A powered training glove carries a small air distribution box on the back of the wrist. Your piece is the soft saddle under that box.

Datum: centre of the box on the saddle's top face, y toward the fingers. The box covers 56 x 34. Two 2.2 mm screws clamp it from below at (±19, -9), through collars 4.6 across and 1.6 high on a plate 47 x 9 centred at y = -9. A bundle of heater wires, about 2 mm thick, comes up at (1.5, -9).

The glove's back starts at y = 19 and is sewn under your front edge. Two wrist bands, 22 wide from y = 4 to 26, are sewn over the shoulders; they measure 82 inside.

The hose can pull the box with 10 N before its plug lets go. A soft pad, 70 x 34 and 1.5 mm thick, is bonded under the saddle from y = -15 to 19, and covers the plate, its screws and the wires. Pad and saddle lie against skin for hours. 20,000 a year.

Soft against the wrist, yet firm under two screws: 2 mm faced neoprene does both if the clamping is limited. The plate's collars are 1.6 mm high, so they squeeze the cloth by a fifth and then stop. The holes for them are 5 mm, which passes the 4.6 mm collars. A third hole of 3.2 mm lets the wires through.

The piece is die-cut flat, holes included, and needs no forming tool. It bends into a U, 82 mm wide outside to fill the wrist bands, with 14 mm shoulders and sides 19 mm deep. Flat, that is a blank of about 105 x 41 mm.

Along the arm it runs from y = -15 to 26. The rear edge lies 1.5 mm beyond the clamping plate, and the front overlaps the glove's back by 7 mm for the seam.

The part in FreeCAD (millimetres):

```python
"""Cuff."""

import FreeCAD as App
import Part
from FreeCAD import Vector

CLOTH = 2
CUFF_W, CUFF_Y, CUFF_Z, CUFF_BEND = 82, (-15, 26), (23, 42), 14
WIRE_IN = 1.5
BOX_SCREWS = [(-19, -9), (19, -9)]
WIRE_HOLE = (WIRE_IN, -9)
CUFF_HOLES = [*[(5, at) for at in BOX_SCREWS], (3.2, WIRE_HOLE)]


def bent_block(width, ys, bottom, top, bend):
    """A block centred on x = 0, its two top edges along y rounded."""
    block = Part.makeBox(width, ys[1] - ys[0], top - bottom, Vector(-width / 2, ys[0], bottom))
    edges = [
        e for e in block.Edges
        if abs(e.CenterOfMass.z - top) < 1e-4 and abs(abs(e.CenterOfMass.x) - width / 2) < 1e-4
    ]
    return block.makeFillet(bend, edges)


def channel(width, ys, depth, bend, thick=CLOTH):
    """Cloth laid over a U: its flat's outer face on z = 0, its legs reaching down."""
    outer = bent_block(width, ys, -depth, 0, bend)
    inner = bent_block(width - 2 * thick, ys, -depth, -thick, bend - thick)
    return outer.cut(inner)


cuff = channel(CUFF_W, CUFF_Y, CUFF_Z[1] - CUFF_Z[0], CUFF_BEND)
for d, at in CUFF_HOLES:
    cuff = cuff.cut(Part.makeCylinder(d / 2, 6, Vector(*at, -3)))

result = cuff
Part.show(result)
```
